Three small pieces, evenly spaced, keep a nozzle cap concentric with the vapour pipe under it. They are fixed to the pipe; the cap slides over them.

Datum: the pipe's rim. The pipe is stainless, 152.4 mm outside with a 1.5 mm wall. The cap has a collar of 168.4 mm bore, so the ring between is 8 mm wide. The collar ends 5 mm below the rim. The cap's flat inside is 13 mm above the rim, and the corner between them has a 4 mm radius. When hot, the pipe rises 2.5 mm toward the cap and must not touch it. If the foreline is vented by mistake, your pieces stop the pipe from lifting further.

Block as little of the ring as you can: under 6% for all three. They live in silicone oil vapour at about 230 °C. That makes 300 a year.

A flat profile stood on edge does everything here, so each spacer is laser cut from 8 mm stainless 304 and welded to the pipe.

The outer leg is 7.6 mm wide in the 8 mm ring. The 0.4 mm play lets the cap slide on, yet keeps the throat nearly even. Three pieces 8 mm thick block 3 × 8 × 7.6 = 182 mm² of 4,030 mm², or 4.5%.

The leg runs 40 mm down the pipe, which gives a long weld. An arm hooks over the rim and sets the height while welding; it reaches 18 mm inward. The top stands 10 mm above the rim. That leaves 3 mm to the cap cold and 0.5 mm hot, so a lifting pipe is stopped at once. The outer top corner is rounded to 5 mm, to clear the 4 mm radius inside the cap.

The part in CadQuery (millimetres):

```python
"""Top spacer."""

import cadquery as cq

PLAY = 0.2
SPIN_R = 4
HEADROOM = 10
TOP_THROAT = 8
TAB_T = 8
SPACER_IN = 18
SPACER_DOWN = 40
throat = TOP_THROAT

spacer = (
    cq.Workplane("XY")
    .polyline([
        (0, 0), (0, -SPACER_DOWN), (throat - 2 * PLAY, -SPACER_DOWN), (throat - 2 * PLAY, HEADROOM),
        (-SPACER_IN, HEADROOM), (-SPACER_IN, 0),
    ])
    .close()
    .extrude(TAB_T)
    .edges("|Z").edges(">X").edges(">Y")
    .fillet(SPIN_R + 1)
)

result = spacer
```
